Each road wheel of a 231 kg bomb disposal robot must come off its hub by hand, and this part, 240 a year, stays on the wheel and links the two. The hub offers a flat face 100 mm across with a 30 mm pilot 6.5 mm high, an M12 thread in its centre and two 10.2 mm holes, 7 mm deep, on a 76 mm circle; the steel rim has a 4 mm disc with a 40 mm bore and four 9 mm holes on a 70 mm circle, and its tyre reaches 63 mm inward of the disc and must clear running gear level with the pilot's end. It passes 140 N m of drive torque and half the robot's weight, in mud, and the side force on its 340 mm tyre when the robot skids round a turn.

The tyre sets the length: 63 mm of tyre and 6.5 mm of running gear, plus 7.5 mm of air, make 77 mm from hub face to rim disc. I turn it from 6061-T6 bar, 98 mm across, so that it bears on almost the whole hub face.

Half the weight, 1,130 N, acts about 77 mm out and tips the joint with 87 N m. In a skidding turn, at a grip of 0.7, the ground also pushes the tyre sideways with 790 N, 170 mm below the axle, which adds 134 N m. Inside its chamfers the face bears on a ring 96 mm across with a 32 mm hole, which starts to open at one edge once the moment passes the clamping force times (96 x 96 + 32 x 32) / (8 x 96) = 13.3 mm. The 221 N m thus need 221 / 0.0133 = 16.6 kN, and the side force, which also pulls the wheel outward, 0.8 kN more: 17.4 kN. An M12 is strong enough, but a bare hand's 10 N m or so clamps with only 10 / (0.2 x 0.012) = 4.2 kN, so the face opens in such a turn and the screw can work loose. Bare hands therefore don't do, and as drawn the joint misses the brief. The screw needs 50 N m, which clamps with 20.8 kN: 200 N on a 250 mm key, slotted to fit over its cross bar, and the same key to free it. The robot must carry that key, and the buyer must be asked whether a wheel that needs one will do. The screw's 13 mm hole runs right through.

A 7.5 mm deep recess fits the pilot and carries the weight. Two 10 mm dowels, pressed 14 mm deep, carry the torque: 140 / 0.076 = 1.84 kN each, or 13.2 MPa on the aluminium on average. As the hub pushes on the 6 mm that stick out, the pressure peaks at the hole's mouth, at 13.2 x (1 + 6 x 10 / 14) = 70 MPa, a quarter of what 6061-T6 yields at.

On the wheel's side a 39.9 mm spigot centres the rim, and four M8 threads, 15 mm deep, hold it.

The model, in FreeCAD:

```python
"""Wheel adapter. z runs outward along the axle from the robot's middle plane; the hub's face is at z = 221."""

import math
import FreeCAD as App
import Part
from FreeCAD import Vector

Z = Vector(0, 0, 1)


def polar(radius, degrees):
    return Vector(radius * math.cos(math.radians(degrees)), radius * math.sin(math.radians(degrees)), 0)


def bolt_circle(centre, diameter, count, start=0):
    return [centre + polar(diameter / 2, start + 360 * k / count) for k in range(count)]


PITCH = {3: 0.5, 4: 0.7, 5: 0.8, 6: 1, 8: 1.25, 10: 1.5, 12: 1.75}
CLEAR = {3: 3.4, 4: 4.5, 5: 5.5, 6: 6.6, 8: 9, 10: 11, 12: 13}
TIGHT = 0.02
RIM_DISC_Y = 298
HUB_CAP_Y = 221
HUB_PILOT = 30
HALF_WIDTH = 227.5
WHEEL_BOLT_Y = 306
DRIVE_PINS = bolt_circle(Vector(0, 0, HUB_CAP_Y), 76, 2)
RIM_SCREWS = bolt_circle(Vector(0, 0, RIM_DISC_Y), 70, 4, 45)


def drill(shape, points, way, d, depth):
    return shape.cut([Part.makeCylinder(d / 2, depth, p, way) for p in points])


def tap(shape, points, way, m, depth):
    """A blind thread, with the tap drill's run-out under it."""
    shape = drill(shape, points, way, m - PITCH[m], depth + 2 * PITCH[m])
    return drill(shape, points, way, m, depth)


def half_section(*corners):
    """Half the section of a round piece: (diameter, z), or (diameter, z, chamfer)."""
    points, plain = [], [Vector(c[0] / 2, 0, c[1]) for c in corners]
    for k, corner in enumerate(corners):
        if len(corner) > 2:
            for n in (plain[k - 1], plain[(k + 1) % len(plain)]):
                points.append(plain[k] + (n - plain[k]).normalize() * corner[2])
        else:
            points.append(plain[k])
    return Part.Face(Part.makePolygon(points + [points[0]]))


def make_wheel_adapter():
    section = half_section((HUB_PILOT, HUB_CAP_Y, 1), (98, HUB_CAP_Y, 1), (98, RIM_DISC_Y, 1), (39.9, RIM_DISC_Y), (39.9, WHEEL_BOLT_Y, 1), (CLEAR[12], WHEEL_BOLT_Y),
                           (CLEAR[12], HALF_WIDTH + 1), (HUB_PILOT, HALF_WIDTH + 1))
    adapter = section.revolve(Vector(0, 0, 0), Z, 360)
    adapter = drill(adapter, DRIVE_PINS, Z, 9.8, 16)
    adapter = drill(adapter, DRIVE_PINS, Z, 10 - TIGHT, 14)
    return tap(adapter, RIM_SCREWS, Vector(0, 0, -1), 8, 15)


result = make_wheel_adapter()
Part.show(result)
```
